- Guides and holds a drone's battery in a well in the top of its plastic tank.
- Datum: the middle of four M5 bosses at (±70, ±70). Their 22 mm faces stand 2 mm above the well's floor.
- The well is 175 mm wide and 20 mm deep, with 6 mm rounds along its floor. Its front wall is 94 mm ahead of the datum; the rear is open.
- The pack is up to 163 mm wide, 224 mm long and 90 mm high, and weighs 6 kg. It slides in from the rear and must stop at the front.
- Two straps, 20 mm wide and 1.5 mm thick, go round the pack at 35 mm ahead of and behind the datum.
- The pack rests on two self-adhesive foam strips, 120 mm long, 20 mm wide and 4 mm thick. They lie across the tray's floor, 62 mm ahead of and behind the datum.
- A 3 g landing presses with 180 N.
- Wet, with spray chemicals; 600 a year.

The pack needs a floor, two guides and a stop, so this is a shallow tray with an open rear. It is 1 mm 5052-H32, laser-cut and bent; that alloy takes a tight 1 mm inside radius and resists corrosion.

The tray is 167 mm wide, which gives 165 mm inside and 1 mm each side of the pack. It is 180 mm long, so the pack overhangs at the rear, where a hand can grip it. Sides and front are 18 mm high and end level with the well's edge. They stop 6 mm short of the front corners, so each bends freely and nothing is welded.

The bosses leave 2 mm under the floor, and the 1.5 mm straps run through there. Notches 21 mm wide and 5 mm deep in the side rims keep them from wandering. Four 5.5 mm holes take the screws. Their button heads stand 2.75 mm above the floor, so the tray must not be used without the 4 mm foam strips, which hold the pack 1.25 mm clear of the heads before the foam gives. The pack's middle lies 23 mm behind the datum, so in a 3 g landing the rear strip takes 180 × 85 / 124 = 123 N, or 0.05 MPa. Soft foam gives more than 1.25 mm under that, and the 1 mm floor sags a little between the bosses. This is still to be tried: press a pack in the tray down at its middle with 180 N. If it touches the heads, the strips must be of solid rubber in the same size.

The model, in CadQuery:

```python
"""Battery plate. The well's lining: two sides guide the pack, and the front stops it."""

import cadquery as cq

CLEAR = {3: 3.4, 4: 4.5, 5: 5.5, 6: 6.4}
TRAY = (167, 180)
TRAY_SCREW = (70, 70)
TRAY_T, TRAY_BEND, TRAY_H, TRAY_SETBACK = 1, 1, 18, 6
STRAP_YS = (-35, 35)
STRAP_NOTCH = (21, 5)

x, y, bend = TRAY[0] / 2, TRAY[1] / 2, TRAY_BEND + TRAY_T


def tray_section(plane, half):
    """An L that runs half wide from the middle, then bends up to the tray's rim."""
    return (
        plane.moveTo(0, 0)
        .hLineTo(bend - half)
        .tangentArcPoint((-bend, bend))
        .vLineTo(TRAY_H)
        .hLine(TRAY_T)
        .vLineTo(bend)
        .tangentArcPoint((TRAY_BEND, -TRAY_BEND))
        .hLineTo(0)
        .close()
    )


sides = (
    tray_section(cq.Workplane("XZ", origin=(0, y, 0)), x)
    .extrude(2 * y - TRAY_SETBACK)
    .mirror("YZ", union=True)
)
front = tray_section(cq.Workplane("YZ"), y).extrude(x - TRAY_SETBACK, both=True)
corner_floor = (
    cq.Workplane("XY", origin=(0, bend - y, 0))
    .box(2 * (x - bend), TRAY_SETBACK, TRAY_T, centered=(True, False, False))
)
notches = (
    cq.Workplane("XY", origin=(0, 0, TRAY_H - STRAP_NOTCH[1]))
    .pushPoints([(0, strap_y) for strap_y in STRAP_YS])
    .box(TRAY[0], *STRAP_NOTCH, centered=(True, True, False))
)

plate = (
    sides.union(front)
    .union(corner_floor)
    .cut(notches)
    .copyWorkplane(cq.Workplane("XY", origin=(0, 0, TRAY_T)))
    .rarray(2 * TRAY_SCREW[0], 2 * TRAY_SCREW[1], 2, 2)
    .hole(CLEAR[5])
)

result = plate
```
